A gas spring lifts a truck's handle. Its lower eye, 10 mm wide and 16 across, swings on an 8 mm steel pin between two fixed lugs whose inner faces are 41.5 apart. Keep the eye in the middle of the pin, with one piece on each side.

The eye turns through roughly 80° every time the handle is lowered or let go. The spring's 1,300 N goes through the pin, so these pieces only feel light side forces. The handle's hinge pin crosses nearby and leaves a radius of 14 round the spring's pin.

Nobody will oil this place, and dust gets in. 400 a year, for 200 trucks.

Between eye and lug there are (41.5 - 10) / 2 = 15.75 mm. A plain sleeve 15.55 long fills that and leaves 0.2 at each side, so the eye swings freely but can't wander.

The eye's face rubs on the sleeve at each stroke, and there is no oil. Acetal slides dry on steel and doesn't rattle, which a steel sleeve would.

The bore is 8.2, loose on the pin, because the sleeve carries none of the spring's force. Outside it is 12 mm: a 1.9 mm wall, smaller than the 16 mm eye and 8 mm clear of the hinge pin.

At 400 a year it is turned and drilled from bar and faced to length. The length is the one size that matters.

The part in CadQuery (millimetres):

```python
"""Crank spacer."""

import cadquery as cq

LUG_T = 12
ARM_W = 80
EAR_T = 6
BUSH_FLANGE = 1
HINGE_PLAY = 0.25
LUG_X = ARM_W / 2 - EAR_T - BUSH_FLANGE - HINGE_PLAY
STRUT_EYE = 10

bore = 8.2
outside = 12
length = LUG_X - LUG_T - STRUT_EYE / 2 - 0.2

result = cq.Workplane("XY").circle(outside / 2).circle(bore / 2).extrude(length)
```
